- A servo motor's mounting flange, which also holds the front bearing.
- Datum: mounting face, shaft axis, top at 90°; angles run anticlockwise, seen from the machine side.
- Machine side: 130 square, pilot 110 h7 and 3 high, four M8 screws on a 145 circle at 45°.
- Bearing 30 x 62 x 16, its front face 8 behind the datum. An 80 mm retainer clamps it from behind by three M5 screws on a 70 circle at 90, 210 and 330°, tightened from the machine side.
- Oil seal 45 x 7, in front of the bearing. The shaft's circlip turns between them; its lugs sweep a 39.5 circle.
- Frame: bore 121 H7, its end 15 behind the datum, O-ring sealed. A 4 mm dowel stands out 3 at radius 66, -54°.
- Four M5 tie bolts arrive from the rear on a 136 circle at 60, 150, 240 and 330°, ending 6 behind the datum.
- Loads: 1,820 N radial at the bearing, 490 N axial, 9.55 N m.
- Coolant spray; 12,000 a year.

The M8 screws and tie bolts need solid metal, so the flange is 12 thick. Such a section tends to trap pores in pressure die casting, so I use gravity die casting in A356.

The tie bolts get 9 mm of thread, 1.8 times their diameter. Behind the pilot the metal is pocketed to a 4.5 wall inside the face's recess, and six ribs carry the bearing load outward.

The bearing hub is 71 across at its root, which leaves 4.5 round the 62 seat, with a lobe for each retainer screw. Only 1.25 is left between the seat and each of those screws' 5.5 holes. It stops 0.3 short of the bearing's rear face, so the retainer clamps the ring and not the casting.

Seat and spigot are turned in one chucking, which keeps the shaft true to the frame. The spigot's O-ring groove leaves 1.15 under the frame's bore for 1.5 cord. The retainer screws sit in 15 mm counterbores below the face, with room for sealing washers.

The model, in build123d:

```python
"""Front bracket."""

from math import cos, radians, sin, tan
from build123d import *

FLANGE, FLANGE_T, FLANGE_CORNER_D, FLANGE_CORNER_R, FLANGE_DRAFT = 130, 12, 165, 4, 2.5
PILOT_D, PILOT_H, PILOT_CHAMFER, RECESS_D, RECESS_DEPTH = 110, 3, 0.8, 90, 1
PILOT_RELIEF = (2.5, 0.2)  # width and depth, in the face round the pilot
MOUNT_PCD, MOUNT_D, MOUNT_ANGLE = 145, 9, 45
TIE_PCD = 136
TIE_ANGLE = 60
TIE_D = 5
LEAD_IN, EDGE_BREAK, FLANGE_CHAMFER = 0.5, 0.3, 0.7
FRAME_FRONT = -15
FLAT_HALF, EDGE_R, HOLLOW_R = 42.5, 2, 13  # the hollows clear the heads of M8 cap screws
GROOVE_W, GROOVE_DEPTH, GROOVE_R = 3, 1.5, 0.4
FRONT_REGISTER = 121
PIN_D = 4
PIN_PLAY = 0.2
DOWEL_R, DOWEL_ANGLE, DOWEL_OUT, DOWEL_ROOM = 66, -54, 3, 1
SPIGOT_L = 6
SPIGOT_PLAY = 0.03
SPIGOT_WALL = 3.5
O_GROOVE_AT = 1.5
O_GROOVE_W = 2.1
O_GROOVE_DEPTH = 1.15
SEAL_D, SEAL_W = 45, 7
FACE = PILOT_H - RECESS_DEPTH
FRONT_BEARING, FRONT_BEARING_AT = (30, 62, 16), -8
FRONT_BEARING_REAR = FRONT_BEARING_AT - FRONT_BEARING[2]
CLIP_WAY_D, RELIEF_D, RELIEF_DEPTH, CLAMP_GAP = 42, 55, 1, 0.3
RETAINER_PCD = 70
RETAINER_ANGLE = 90
COUNTERBORE_D, COUNTERBORE_DEPTH, RETAINER_HOLE = 15, 7, 5.5
HUB_D, LOBE_D, BOSS_D, RIB_W, RIB_TOP, POCKET_D, POCKET_FLOOR = 71, 11, 22, 4, -10, 112, -2.5
HUB_DRAFT, INNER_DRAFT, POCKET_R = 2, 3.5, 2
BASE = (Align.CENTER, Align.CENTER, Align.MIN)


def polar(radius, angle):
    return radius * cos(radians(angle)), radius * sin(radians(angle))


def lean(height, angle):
    return height * tan(radians(angle))


def outline(corners, plane=Plane.XY):
    """A closed sketch through corners (u, v) or (u, v, fillet radius)."""
    with BuildSketch(plane) as shape:
        Polygon(*[corner[:2] for corner in corners], align=None)
        for radius in sorted({corner[2] for corner in corners if len(corner) == 3}):
            spots = [Vector(corner[:2]) for corner in corners if corner[2:] == (radius,)]
            fillet([v for v in shape.vertices() if any((Vector(v) - spot).length < 1e-4 for spot in spots)], radius)
    return shape.sketch


def half_section(corners):
    """The section of a round feature, as corners (radius, z), to be revolved about Z."""
    return outline(corners, Plane.XZ)


def upright(face):
    """True for a wall along Z that has no draft yet."""
    return abs(face.normal_at().Z) < 1e-6


def body_corners(across, flat_half, side_grooves=(), top_grooves=()):
    """The motor's cross-section: four flats, with a hollow at each corner for the mounting bolts."""
    def flat(grooves):
        a, b = across / 2, across / 2 - GROOVE_DEPTH
        return [(u, g + v, GROOVE_R) for g in grooves for u, v in ((a, 0), (b, 0), (b, GROOVE_W), (a, GROOVE_W))] + [(a, flat_half, EDGE_R)]

    quarter = flat(side_grooves) + [(flat_half, flat_half, HOLLOW_R)] + [(v, u, r) for u, v, r in reversed(flat(top_grooves))]
    half = quarter + [(-u, v, r) for u, v, r in reversed(quarter)]
    return half + [(-u, -v, r) for u, v, r in half]


def spigot_corners(register, root, way, play=SPIGOT_PLAY, length=SPIGOT_L):
    """The outside of a spigot with its O-ring groove and lead-in, from the joint face at z = root to its tip."""
    r, floor = (register - play) / 2, register / 2 - O_GROOVE_DEPTH
    steps = [(r, 0), (r, O_GROOVE_AT), (floor, O_GROOVE_AT), (floor, O_GROOVE_AT + O_GROOVE_W), (r, O_GROOVE_AT + O_GROOVE_W),
             (r, length - LEAD_IN), (r - LEAD_IN, length)]
    return [(u, root + way * v) for u, v in steps]


DOWEL_AT = polar(DOWEL_R, DOWEL_ANGLE)
HUB_END = FRONT_BEARING_REAR + CLAMP_GAP
PILOT_EDGE = [(PILOT_D / 2 - PILOT_CHAMFER, PILOT_H), (PILOT_D / 2, PILOT_H - PILOT_CHAMFER), (PILOT_D / 2, -PILOT_RELIEF[1]), (PILOT_D / 2 + PILOT_RELIEF[0], 0)]
RECESS_EDGE = [(RECESS_D / 2, PILOT_H), (RECESS_D / 2 - RECESS_DEPTH, FACE)]
FRONT_BORE = [(SEAL_D / 2 + LEAD_IN, FACE), (SEAL_D / 2, FACE - LEAD_IN), (SEAL_D / 2, FACE - SEAL_W), (CLIP_WAY_D / 2, FACE - SEAL_W),
              (CLIP_WAY_D / 2, FRONT_BEARING_AT + RELIEF_DEPTH), (RELIEF_D / 2, FRONT_BEARING_AT + RELIEF_DEPTH), (RELIEF_D / 2, FRONT_BEARING_AT),
              (FRONT_BEARING[1] / 2, FRONT_BEARING_AT), (FRONT_BEARING[1] / 2, HUB_END + LEAD_IN), (FRONT_BEARING[1] / 2 + LEAD_IN, HUB_END)]
corner_chamfer = FLANGE_CHAMFER

neck_inset = lean(FLANGE_T, FLANGE_DRAFT)
spigot_bore, spigot_tip = FRONT_REGISTER / 2 - SPIGOT_WALL, FRAME_FRONT - SPIGOT_L
with BuildPart() as bracket:
    with BuildSketch() as flange:
        Rectangle(FLANGE, FLANGE)
        Circle(FLANGE_CORNER_D / 2, mode=Mode.INTERSECT)
        fillet(flange.vertices(), FLANGE_CORNER_R)
    extrude(amount=-FLANGE_T)
    draft(bracket.faces().filter_by(upright), Plane.XY, -FLANGE_DRAFT)
    neck = outline(body_corners(FLANGE - 2 * neck_inset, FLAT_HALF - neck_inset), Plane.XY.offset(-FLANGE_T))
    extrude(neck, amount=FRAME_FRONT + FLANGE_T, taper=FLANGE_DRAFT)
    if corner_chamfer:
        corner = FLANGE_CORNER_D / 2
        revolve(half_section([(corner - corner_chamfer, 0), (corner + 1, 0), (corner + 1, -1 - corner_chamfer)]), mode=Mode.SUBTRACT)
    # pilot with its relief and recess, and the spigot for the frame
    revolve(half_section([(PILOT_D / 2, 0), *PILOT_EDGE[2:]]), mode=Mode.SUBTRACT)
    revolve(half_section([(0, FACE), *RECESS_EDGE[::-1], *PILOT_EDGE[:2], (PILOT_D / 2, 0), (0, 0)]))
    revolve(half_section([(0, FRAME_FRONT), *spigot_corners(FRONT_REGISTER, FRAME_FRONT, -1), (0, spigot_tip)]))
    revolve(half_section([(0, spigot_tip), (spigot_bore + lean(RIB_TOP - spigot_tip, INNER_DRAFT), spigot_tip), (spigot_bore, RIB_TOP, 0.8), (0, RIB_TOP)]),
            mode=Mode.SUBTRACT)
    # bearing hub, with a lobe for each retainer screw
    with BuildSketch(Plane.XY.offset(RIB_TOP)) as hub:
        Circle(HUB_D / 2)
        with PolarLocations(RETAINER_PCD / 2, 3, RETAINER_ANGLE):
            Circle(LOBE_D / 2)
        fillet(hub.vertices(), 3)
    extrude(amount=HUB_END - RIB_TOP)
    draft(bracket.faces(Select.LAST).filter_by(upright), Plane.XY.offset(RIB_TOP), -HUB_DRAFT)
    # pockets between six ribs
    with BuildSketch(Plane.XY.offset(RIB_TOP)) as pockets:
        Circle(POCKET_D / 2)
        Circle(HUB_D / 2 + 0.5, mode=Mode.SUBTRACT)
        with PolarLocations(RETAINER_PCD / 2, 3, RETAINER_ANGLE):
            Circle(BOSS_D / 2, mode=Mode.SUBTRACT)
        with PolarLocations(0, 3, RETAINER_ANGLE):
            Rectangle(FLANGE, RIB_W, mode=Mode.SUBTRACT)
        fillet(pockets.vertices(), 3)
    extrude(amount=POCKET_FLOOR - RIB_TOP, taper=INNER_DRAFT, mode=Mode.SUBTRACT)
    fillet(bracket.edges().filter_by_position(Axis.Z, POCKET_FLOOR - 0.01, POCKET_FLOOR + 0.01), POCKET_R)
    # seats for the oil seal and the bearing
    revolve(half_section([(0, FACE), *FRONT_BORE, (0, HUB_END)]), mode=Mode.SUBTRACT)
    with PolarLocations(MOUNT_PCD / 2, 4, MOUNT_ANGLE):
        CounterSinkHole(MOUNT_D / 2, MOUNT_D / 2 + LEAD_IN, counter_sink_angle=90)
    with PolarLocations(TIE_PCD / 2, 4, TIE_ANGLE):
        CounterSinkHole(TIE_D / 2, TIE_D / 2 + EDGE_BREAK, counter_sink_angle=90)
    with Locations((0, 0, FACE)):
        with PolarLocations(RETAINER_PCD / 2, 3, RETAINER_ANGLE):
            CounterBoreHole(RETAINER_HOLE / 2, COUNTERBORE_D / 2, COUNTERBORE_DEPTH)
            CounterSinkHole(RETAINER_HOLE / 2, COUNTERBORE_D / 2 + EDGE_BREAK, counter_sink_angle=90)
    with Locations((*DOWEL_AT, FRAME_FRONT)):
        Cylinder((PIN_D + PIN_PLAY) / 2, DOWEL_OUT + DOWEL_ROOM, align=BASE, mode=Mode.SUBTRACT)

result = bracket.part
```
